This part covers the gears of a micro servo, guides its output and fixes it to a boat's tray by two 2 mm screws 28 mm apart. From the middle of the 23 × 12 mm seam with the housing below (z 0, with 0.7 mm locating lips inside each end), the output axis is at x 5.5 and a Ø1 mm gear pin at x −0.52 ends at z 10.2; wheels of up to Ø9.84 mm turn on both axes below z 4.2, above them a Ø9.8 mm output wheel to z 8.8 and a Ø3.76 mm pinion on the pin to z 8.85, and the output's Ø4.8 mm journal leaves upward into a horn whose hub turns at z 11.3 and whose arm sweeps at z 13.9. The output's lug, 30° wide, from 3.1 to 4.9 mm radius and up to z 9.75, points to +x at mid-travel and must be stopped at ±95° from there against 0.221 N m; four 1 mm thread-forming screws enter from below at (±10, ±4.5), reaching z 3.7, in a damp hull, 300,000 times a year.

Everything here opens downward or upward, so ABS can be moulded in a tool parted at the seam, with 0.5° draft and a polished cavity for the visible faces. The room around the output wheel starts at z 5.4 with 5.05 mm radius. The relief below it is 5.1 mm at the seam, so the draft leaves 5.053 mm there; the 5.07 mm that the lower wheel needs would narrow to 5.02 mm, an undercut of 0.03 mm.

The tower follows the gears: a large lobe over the output wheel and a small one over the pinion. The wheels nearly fill the width, so the room is relieved around them and the walls thin to about 0.9 mm.

The roof is only 1 mm thick, so a boss beneath it lengthens the output's bearing to 1.7 mm, bored 4.86 mm. A second boss supports the pin's upper end.

Two stops under the roof meet the lug over 1.8 × 0.75 mm. At 4 mm mean radius the force is 55 N, or 41 MPa. That is close to ABS's limit, so repeated stalls need a test.

The ears are 2.2 mm thick with blended roots. Their 2.1 mm holes open through 1.3 mm slots to the tips. Corner columns hold the screws' 0.8 mm pilot holes.

The part in build123d (millimetres):

```python
"""Top case. Gear housing with ears and tower; its origin lies in the middle of the seam with the housing below."""

from math import cos, radians, sin, tan
from build123d import *

CASE_L, CASE_W, CORNER_R = 23, 12, 0.6
COVER_H, MIDDLE_H, DECK_H, TOWER_H = 5.5, 10.4, 6.7, 4.2
WALL, ROOF_T = 1.2, 1
DRAFT, EDGE_R, LEAD_IN = 0.5, 0.25, 0.3
EAR_SPAN, EAR_T, EAR_R, EAR_BLEND, SLOT_EDGE_R = 33, 2.2, 0.4, 0.2, 0.15
MOUNT_PITCH, MOUNT_D, MOUNT_SLOT = 28, 2.1, 1.3  # 9 g servo mount: two 2 mm screws, 28 apart
TOWER_R = CASE_W / 2 - DECK_H * tan(radians(DRAFT))  # flush with the sides of the deck
LOBE_R, TOWER_EDGE_R, LOBE_BLEND = 3.05, 0.5, 0.3
LABEL_X, LABEL_L, LABEL_W, LABEL_DEPTH = -7.3, 6.6, 10.3, 0.1
GATE_X, GATE_DIMPLE_D, GATE_D, GATE_DEPTH = 1.9, 1.3, 0.7, 0.2
COLUMN = 2.8
SCREW_INSET = 1.5
PILOT_D = 0.8
PILOT_DEPTH = 4.4
PINION_R, WHEEL_R = [1.24, 1.59, 1.81, 1.88], [4.9, 4.92, 4.8, 4.9]  # over the tips
TIGHT_CENTRES = [5.75, 6, 6, 6]
FACES = [0.7, 0.9, 2, 4.4]  # face widths of the four wheels
CENTRE_PLAY = 0.02
JOURNAL_PLAY = 0.06
WHEEL_GAP, TIP_PLAY, BORE_LEAD_IN = 0.2, 0.15, 0.1
OUTPUT_RELIEF_R = 5.1  # at the seam; after the draft it still clears the output wheel's room above, so nothing is undercut
CENTRES = [tight + CENTRE_PLAY for tight in TIGHT_CENTRES]
OUTPUT_X = CASE_L / 2 - 6
PIN_X = OUTPUT_X - CENTRES[3]
PIN_D, PIN_L, PIN_SEAT, PIN_BOSS_D = 1, 12, 2, 2.8  # DIN 6325 pin, pressed into the gear floor and snug in the tower
SEAM_Z = COVER_H + MIDDLE_H
TOWER_Z = SEAM_Z + DECK_H + TOWER_H
ROOF_Z = TOWER_Z - ROOF_T
CEILING_Z = SEAM_Z + DECK_H - LABEL_DEPTH - WALL  # underside of the deck
GEAR_Z = [SEAM_Z + sum(FACES[:k]) + (k + 1) * WHEEL_GAP for k in range(4)]  # undersides of the wheels
STOP_Z = GEAR_Z[3] + FACES[3] + WHEEL_GAP  # underside of the stops and the pin's upper socket
PIN_Z = GEAR_Z[0] - PIN_SEAT
BEARING_Z = STOP_Z + WHEEL_GAP  # underside of the output bearing's boss
SPLINE_D = 4.8
COLLAR_D = 6
TRAVEL = 95  # to each stop; the controller uses 90
LUG_ANGLE, STOP_ANGLE = 30, 30
SLOPE = tan(radians(DRAFT))
UP = (Align.CENTER, Align.CENTER, Align.MIN)
DOWN = (Align.CENTER, Align.CENTER, Align.MAX)
SCREW_PLACES = [(sx * (CASE_L / 2 - SCREW_INSET), sy * (CASE_W / 2 - SCREW_INSET)) for sx in (-1, 1) for sy in (-1, 1)]


def level(z):
    return Plane.XY.offset(z)


def polar(radius, angle):
    return radius * cos(angle), radius * sin(angle)


def drafted(plan, z, height):
    """The plan raised from the level z (sunk, if height is negative), narrowing by the draft."""
    with BuildPart() as prism:
        extrude(Pos(Z=z) * plan, amount=height, dir=(0, 0, 1))
        sides = [face for face in prism.faces() if abs(face.normal_at().Z) < 0.5]
        draft(sides, level(z), DRAFT if height > 0 else -DRAFT)
    return prism.part


def outer_plan(length=CASE_L, radius=CORNER_R):
    with BuildSketch() as plan:
        RectangleRounded(length, CASE_W, radius)
    return plan.sketch


def corner_plan(size):
    """Four squares that reach size into the corners of the case, rounded about the screws."""
    with BuildSketch() as plan:
        with GridLocations(CASE_L, CASE_W, 2, 2):
            RectangleRounded(2 * size, 2 * size, size - SCREW_INSET)
    return plan.sketch


def room_plan(inset=WALL, corner=None):
    """The inside of a shell, less what stands in its corners."""
    corners = corner and corner_plan(corner)
    with BuildSketch() as plan:
        Rectangle(CASE_L - 2 * inset, CASE_W - 2 * inset)
        if corners:
            add(corners, mode=Mode.SUBTRACT)
    return plan.sketch


def tower_plan():
    """The two lobes, about the output and about the gear pin."""
    with BuildSketch() as plan:
        with Locations((OUTPUT_X, 0)):
            Circle(TOWER_R)
        with Locations((PIN_X, 0)):
            Circle(LOBE_R)
    return plan.sketch


def round_plan(x, radius):
    with BuildSketch() as plan:
        with Locations((x, 0)):
            Circle(radius)
    return plan.sketch


def sector_plan(inner, outer, start, end):
    """A piece of a ring between two angles."""
    a, b, middle = radians(start), radians(end), radians(start + end) / 2
    with BuildSketch() as plan:
        with BuildLine():
            Line(polar(inner, a), polar(outer, a))
            ThreePointArc(polar(outer, a), polar(outer, middle), polar(outer, b))
            Line(polar(outer, b), polar(inner, b))
            ThreePointArc(polar(inner, b), polar(inner, middle), polar(inner, a))
        make_face()
    return plan.sketch


def mouth(diameter, size, up):
    """The cone that cuts a 45 degree lead-in at a bore which opens upward or downward."""
    small, large = diameter / 2, diameter / 2 + size
    with BuildPart() as cone:
        Cone(*((small, large) if up else (large, small)), size, align=DOWN if up else UP)
    return cone.part


top, roof, stop, bearing, ceiling = (z - SEAM_Z for z in (TOWER_Z, ROOF_Z, STOP_Z, BEARING_Z, CEILING_Z))
journal_d, ear_root = SPLINE_D + JOURNAL_PLAY, CASE_L / 2 - EAR_T * SLOPE
with BuildPart() as ears:
    add(drafted(outer_plan(EAR_SPAN, EAR_R), 0, EAR_T))
    fillet(ears.edges().group_by(Axis.Z)[-1], EDGE_R)
    # Blends at the roots of the ears
    with BuildSketch(Plane.XZ):
        with Locations((0, EAR_T)):
            Rectangle(2 * (ear_root + EAR_BLEND), 2 * EAR_BLEND)
        with Locations((0, EAR_T + EAR_BLEND)), GridLocations(2 * (ear_root + EAR_BLEND), 0, 2, 1):
            Circle(EAR_BLEND, mode=Mode.SUBTRACT)
    extrude(amount=CASE_W / 2 - EAR_R, both=True)
with BuildPart() as tower:
    add(drafted(tower_plan(), DECK_H - WALL, TOWER_H + WALL))
    fillet([edge for edge in tower.edges() if abs(edge.length - TOWER_H - WALL) < EDGE_R and abs(edge.center().Y) > LOBE_R / 2], LOBE_BLEND)
    fillet(tower.edges().group_by(Axis.Z)[-1], TOWER_EDGE_R)
with BuildPart() as case:
    add(drafted(outer_plan(CASE_L, EAR_R), 0, DECK_H))
    fillet(case.edges().group_by(Axis.Z)[-1], EDGE_R)
    add([ears.part, tower.part])
    # Slotted mounting holes
    with BuildSketch():
        with GridLocations(MOUNT_PITCH, 0, 2, 1):
            Circle(MOUNT_D / 2)
        with GridLocations(EAR_SPAN, 0, 2, 1):
            Rectangle(EAR_SPAN - MOUNT_PITCH, MOUNT_SLOT)
    extrude(amount=EAR_T, mode=Mode.SUBTRACT)
    rims = case.edges().filter_by_position(Axis.Z, EAR_T - BORE_LEAD_IN, EAR_T + BORE_LEAD_IN)
    fillet([edge for edge in rims if abs(edge.center().Y) < MOUNT_D and abs(edge.center().X) > CASE_L / 2 + 1], SLOT_EDGE_R)
    # Label recess, and the dimple that sinks the gate's pip
    with BuildSketch(level(DECK_H)):
        with Locations((LABEL_X, 0)):
            RectangleRounded(LABEL_L, LABEL_W, EDGE_R)
    extrude(amount=-LABEL_DEPTH, mode=Mode.SUBTRACT)
    with BuildSketch(level(top)):
        with Locations((GATE_X, 0)):
            Circle(GATE_DIMPLE_D / 2)
            Circle(GATE_D / 2, mode=Mode.SUBTRACT)
    extrude(amount=-GATE_DEPTH, mode=Mode.SUBTRACT)
    # Gear room, relieved for the wheels' tips
    for plan in (room_plan(corner=COLUMN), round_plan(PIN_X, WHEEL_R[0] + TIP_PLAY), round_plan(OUTPUT_X, OUTPUT_RELIEF_R)):
        add(drafted(plan, 0, ceiling), mode=Mode.SUBTRACT)
    for plan in (round_plan(PIN_X, PINION_R[3] + TIP_PLAY), round_plan(OUTPUT_X, WHEEL_R[3] + TIP_PLAY)):
        add(drafted(plan, ceiling, roof - ceiling), mode=Mode.SUBTRACT)
    # Two stops for the output gear's lug
    face = TRAVEL + LUG_ANGLE / 2
    for start in (face, -face - STOP_ANGLE):
        plan = sector_plan(COLLAR_D / 2, TOWER_R - LEAD_IN, start, start + STOP_ANGLE)
        extrude(Pos(OUTPUT_X, 0, stop) * plan, amount=roof - stop, dir=(0, 0, 1))
    # Upper socket of the gear pin
    with Locations((PIN_X, 0, stop)):
        Cylinder(PIN_BOSS_D / 2, roof - stop, align=UP)
        Cylinder(PIN_D / 2, PIN_Z + PIN_L + BORE_LEAD_IN - STOP_Z, align=UP, mode=Mode.SUBTRACT)
        add(mouth(PIN_D, BORE_LEAD_IN, up=False), mode=Mode.SUBTRACT)
    # Output bearing, lengthened by a boss under the roof
    with Locations((OUTPUT_X, 0, bearing)):
        Cylinder(COLLAR_D / 2, roof - bearing, align=UP)
        Cylinder(journal_d / 2, top - bearing, align=UP, mode=Mode.SUBTRACT)
        add(mouth(journal_d, 2 * BORE_LEAD_IN, up=False), mode=Mode.SUBTRACT)
    # Pilot holes of the case screws
    with Locations(*SCREW_PLACES):
        Cylinder(PILOT_D / 2, PILOT_DEPTH, align=UP, mode=Mode.SUBTRACT)
        add(mouth(PILOT_D, 2 * BORE_LEAD_IN, up=False), mode=Mode.SUBTRACT)

result = case.part
```
